This is the pressure tube of a log splitter's hydraulic cylinder, and it carries the pull and the end-stop loads between its ends. Measured from its base end, a 103.8 mm disc with a 101.0 mm spigot is let in 12 mm deep and welded. A piston with seals for a 101.6 mm bore runs from 20 to 682.6 mm. At 712 mm a split ring of 4.5 mm round wire, centred on a 101.6 mm circle, holds the gland against 195 kN outward. The gland's O-ring sits between 696 and 703 mm and goes in from the open end. Threaded port bosses, 26.7 mm inside, are welded on at 31 and 671 mm; at the stops the piston leaves oil space only from 20 to 33.5 and from 669.6 to 682.6 mm. Oil reaches 241 bar, with a proof test at 360. The outside must stay within 130 mm and the open end short of 756 mm. We need 5,000 a year for outdoor use.

The proof test sets the wall. With 114.3 mm outside, the bore sees 36 × (114.3² + 101.6²) / (114.3² − 101.6²) = 307 MPa, below the 355 at which S355 yields. I buy it as cold-drawn tube, turn both ends, drill it, and hone it after the bosses are welded.

At the base a 104 mm seat, 12 mm deep, gives the disc a shoulder. The ring's groove has a round flank that fits the wire and leaves 4.1 mm of wall. Toward the base it runs out in a 20 degree ramp, so that seals pass it uncut. The tube ends at 730 mm, which leaves about 16 mm of metal beyond the groove to hold the ring's wedging force. The mouth has a 20 degree lead-in too.

The 12 mm oil holes are at 27 and 675 mm, 4 mm off the bosses' centres, where the piston covers at most 0.6 mm of either. Their inner edges are chamfered, because the piston's seal passes one of them on its way in.

The part in CadQuery (millimetres):

```python
"""Barrel."""

from math import cos, radians, sin, tan
import cadquery as cq

BORE = 101.6
LEAD_ANGLE = 20  # of the lead-ins for the seals
EDGE = 0.5  # broken edges
BARREL_D = 114.3
BARREL_L = 730
BARREL_EDGE = 1
BASE_R = 3  # the rounded edge beside the cap's weld
MOUTH_LEAD = 3.5
RING_WIRE = 4.5
RING_AT = BARREL_L - 18  # the lip beyond it holds the ring's wedging force
RING_FLOOR = 1
RING_RAMP = RING_WIRE / 2 / tan(radians(LEAD_ANGLE))  # leads the seals from the groove into the bore
CAP_SEAT_D = 104
CAP_SEAT_L = 12
PORT_AT = (31, 671)
OIL_HOLE = 12
OIL_EDGE = 0.6  # inner chamfer, over which the seals pass
OIL_SHIFT = 4  # toward the barrel's ends, so that the piston never covers a hole
OIL_AT = (PORT_AT[0] - OIL_SHIFT, PORT_AT[1] + OIL_SHIFT)


def lead(length):
    """How far a lead-in of that length narrows, a side."""
    return length * tan(radians(LEAD_ANGLE))


r, ro, seat, hole = BORE / 2, BARREL_D / 2, CAP_SEAT_D / 2, OIL_HOLE / 2
groove = RING_WIRE / 2

barrel = (
    cq.Workplane("XZ")
    .moveTo(seat + EDGE, 0)
    .lineTo(ro - BASE_R, 0)
    .tangentArcPoint((ro, BASE_R), relative=False)
    .lineTo(ro, BARREL_L - BARREL_EDGE)
    .lineTo(ro - BARREL_EDGE, BARREL_L)
    .lineTo(r + lead(MOUTH_LEAD), BARREL_L)
    .lineTo(r, BARREL_L - MOUTH_LEAD)
    # ring groove: a round flank that bears, a floor and a ramp
    .lineTo(r, RING_AT + groove)
    .threePointArc(
        (r + groove * cos(radians(45)), RING_AT + groove * sin(radians(45))),
        (r + groove, RING_AT),
    )
    .lineTo(r + groove, RING_AT - RING_FLOOR)
    .lineTo(r, RING_AT - RING_FLOOR - RING_RAMP)
    .lineTo(r, CAP_SEAT_L)
    .lineTo(seat, CAP_SEAT_L)
    .lineTo(seat, EDGE)
    .close()
    .revolve(360, (0, 0), (0, 1))
)

# oil hole with its inner chamfer, along X
inner, outer = r - 2 * OIL_EDGE, r + OIL_EDGE + BARREL_D - BORE
oil_hole = (
    cq.Workplane("XZ")
    .polyline([
        (inner, 0),
        (inner, hole + 3 * OIL_EDGE),
        (r + OIL_EDGE, hole),
        (outer, hole),
        (outer, 0),
    ])
    .close()
    .revolve(360, (0, 0), (1, 0))
)
for z in OIL_AT:
    barrel = barrel.cut(oil_hole.translate((0, 0, z)))

result = barrel
```
